We need one shaft that serves at both ends of both tracks on a small crawler, so 40 a year. It spans two plates whose facing sides are 29 mm apart. Measure from the inner plate's face.

Each plate holds a flanged ball bearing, 5 mm bore and 4 wide, with its 0.8 mm flange standing on the facing side. The outer plate must draw off by hand with its bearing. A bought sprocket, 6 mm bore and 13 long, sits centred at 19 mm and is held by an M3 set screw. A drive drum, a gear or an idler, also of 6 mm bore, is held by a 2 mm spring pin across the shaft at 3.2 mm. An idler carries the belt itself, without a sprocket. Peak torque is 0.44 N m, which is a belt pull of 39 N. The place is dry and dusty.

Torque passes from a cross pin to a set screw, and both ends must slide out of their bearings. I turn the shaft from 7075 bar.

The middle is 5.98 mm across for the 6 mm bores. It is 27.2 mm long between bearing rings 27.4 mm apart, which leaves 0.1 mm of play at each end. The journals are 5 mm across and 4.1 long, a push fit, so the outer plate comes off by hand.

A flat 0.5 mm deep and 8 mm long lies under the sprocket's set screw. The screw's burr stays below the round, and the sprocket still slides off. The idlers don't need the flat, but one shaft for all four places saves a second set-up.

The 2 mm pin hole is drilled in a jig. At 0.44 N m the pin carries 440 ÷ 6 = 73 N on each side, and the section at the hole sees about 440 ÷ 30 = 15 MPa in torsion.

The part in build123d (millimetres):

```python
"""Drum shaft, along z. The inner plate's face, from which the brief measures, lies at z = 9."""

from build123d import *

EDGE = 0.3  # lead-in chamfer
END_PLAY = 0.1
SMALL_BEARING, LARGE_BEARING = (4, 8, 9.2, 3, 0.6), (5, 10, 11.6, 4, 0.8)  # MF84ZZ and MF105-2RS: bore, outside, flange, width, the flange's thickness
(SMALL_W, SMALL_LIP), (LARGE_W, LARGE_LIP) = SMALL_BEARING[3:], LARGE_BEARING[3:]
BAR_OUT = 40
PLATE_T = 2
PLATE_IN = BAR_OUT - PLATE_T
TRACK_Y = 28
BOGIE_IN = 6
BOGIE_T = 3
BOGIE_OUT = BOGIE_IN + BOGIE_T
DRUM_SEAT, FLAT, DRUM_FLAT = 6, 0.5, (TRACK_Y - 4, TRACK_Y + 4)
DRUM_PIN = (2, 12)
DRUM_PIN_Y = 12.2


def steps(*rows):
    """Steps of (diameter, from, to), from rows that alternate between a place on the axis and the diameter that follows it."""
    return [(rows[k + 1], rows[k], rows[k + 2]) for k in range(0, len(rows) - 2, 2)]


DRUM_SHOULDERS = BOGIE_OUT + LARGE_LIP + END_PLAY, PLATE_IN - LARGE_LIP - END_PLAY
DRUM_ENDS = BOGIE_OUT + LARGE_LIP - LARGE_W, PLATE_IN - LARGE_LIP + LARGE_W
DRUM_SHAFT = steps(DRUM_ENDS[0], LARGE_BEARING[0], DRUM_SHOULDERS[0], DRUM_SEAT - 0.02, DRUM_SHOULDERS[1], LARGE_BEARING[0], DRUM_ENDS[1])


def contour(rows, inside=False):
    """The (radius, z) corners of a turned outside or bore, with a lead-in on every standing edge; a step lower than that is a cone."""
    way, points = -1 if inside else 1, []
    for k, (d, z0, z1) in enumerate(rows):
        for z, other, ahead in ((z0, k - 1, 1), (z1, k + 1, -1)):
            step = way * (d - rows[other][0]) / 2 if 0 <= other < len(rows) else 1
            c = min(EDGE, 0.3 * step, 0.3 * (z1 - z0))
            points += [(d / 2 - way * c, z), (d / 2, z + ahead * c)][::ahead] if step >= EDGE else [(d / 2, z + ahead * EDGE * (step > 0))]
    return points


def section(outside, bore=None):
    """Half the section of a turned piece."""
    back = contour(bore, True)[::-1] if bore else [(0, outside[-1][2]), (0, outside[0][1])]
    return Face(Wire.make_polygon([(r, 0, z) for r, z in contour(outside) + back]))


def block(x, y, z, mode=Mode.ADD):
    """A block between two values on each axis."""
    with Locations((sum(x) / 2, sum(y) / 2, sum(z) / 2)):
        Box(abs(x[1] - x[0]), abs(y[1] - y[0]), abs(z[1] - z[0]), mode=mode)


def radial(z, r, angle=180):
    """A place on a hub's rim, with z pointing outward."""
    return Location((0, 0, z), (0, 0, angle)) * Location((r, 0, 0), (0, 90, 0))


with BuildPart() as shaft:
    revolve(section(DRUM_SHAFT), Axis.Z)
    block((-DRUM_SEAT, FLAT - DRUM_SEAT / 2), (-DRUM_SEAT, DRUM_SEAT), DRUM_FLAT, Mode.SUBTRACT)  # flat for the sprocket's set screw
    with Locations(radial(DRUM_PIN_Y, 0)):
        Hole(DRUM_PIN[0] / 2)

result = shaft.part
```
